Two bonded wires, each 1.3 mm thick and lying side by side, leave a small plastic motor case through a window 4.4 mm wide and 3 mm high. We need the piece that fills this window, keeps dust out and stops the edge from cutting the insulation when pupils bend the lead.

Take the wall's outer face as datum. The wall is 1 mm thick above the case seam and 1.2 mm below it; the seam crosses the window 2 mm above its lower edge. The two case halves close on the piece from above and below. Inside, the case floor lies 0.8 mm below the window. A cable tie on the wires takes any pull and may bear on the piece's inner end. Outside, it may stand out 7 mm.

Some gear grease may reach it. 20,000 a year.

Dust must stop at the wall and round the wires, so the piece has to be soft and squeezed. NBR stands the grease. The body in the window is 4.8 x 3.4 mm, 0.2 mm oversize on each side; over the 1.05 mm of rubber above and below the wires that is 19% squeeze when the case closes.

A flange on each side of a 1.2 mm groove holds it in the wall. The flanges are 6 x 4.2 mm and 1.1 mm thick. They overlap the window by 0.6 mm above and below, which stays clear of the floor, and the inner one gives the cable tie a face to bear on.

Outside, a tapered tail 4.5 mm long spreads the bend of the lead. The passage is a slot of 2.6 x 1.3 mm, the size of the pair.

It is transfer moulded, parted through its axis, with a slide for the passage.

The part in FreeCAD (millimetres):

```python
"""Grommet. Along y, with the case's outer face at y = 0."""

import math

import FreeCAD as App
import Part
from FreeCAD import Vector

notch_w, notch_h, grommet_squeeze = 4.4, 3, 0.2  # squeezed a side, 19% of its wall
flange_w, flange_h, flange_t, groove_l = 6, 4.2, 1.1, 1.2
tail_w, tail_h, tail_l, tail_taper = 5.2, 3.8, 4.5, 5
wire_d = 1.3


def rounded_rectangle(w, h, r, y):
    """A wire across y, centred on the axis."""
    arcs = []
    for i, (sx, sz) in enumerate([(1, 1), (-1, 1), (-1, -1), (1, -1)]):
        centre = Vector(sx * (w / 2 - r), y, sz * (h / 2 - r))
        angles = [math.radians(90 * i + a) for a in (0, 45, 90)]
        arcs.append([centre + Vector(r * math.cos(a), 0, r * math.sin(a)) for a in angles])
    edges = []
    for i, points in enumerate(arcs):
        edges.append(Part.Arc(*points).toShape())
        edges.append(Part.LineSegment(points[2], arcs[(i + 1) % 4][0]).toShape())
    return Part.Wire(edges)


flanges = [
    Part.Face(rounded_rectangle(flange_w, flange_h, 0.5, y)).extrude(Vector(0, flange_t, 0))
    for y in (0, -groove_l - flange_t)
]

neck_w, neck_h = notch_w + 2 * grommet_squeeze, notch_h + 2 * grommet_squeeze
neck = Part.makeBox(neck_w, groove_l, neck_h, Vector(-neck_w / 2, -groove_l, -neck_h / 2))

inset = tail_l * math.tan(math.radians(tail_taper))
tail = Part.makeLoft(
    [
        rounded_rectangle(tail_w, tail_h, 1, flange_t),
        rounded_rectangle(tail_w - 2 * inset, tail_h - 2 * inset, 1 - inset, flange_t + tail_l),
    ],
    True,
    True,
)

r = wire_d / 2
y = -flange_t - tail_l
slot = Part.Wire([
    Part.LineSegment(Vector(-r, y, -r), Vector(r, y, -r)).toShape(),
    Part.Arc(Vector(r, y, -r), Vector(2 * r, y, 0), Vector(r, y, r)).toShape(),
    Part.LineSegment(Vector(r, y, r), Vector(-r, y, r)).toShape(),
    Part.Arc(Vector(-r, y, r), Vector(-2 * r, y, 0), Vector(-r, y, -r)).toShape(),
])
wires = Part.Face(slot).extrude(Vector(0, 2 * (flange_t + tail_l), 0))

grommet = neck.multiFuse(flanges + [tail]).removeSplitter()
grommet = grommet.cut(wires).removeSplitter()

result = grommet
Part.show(result)
```
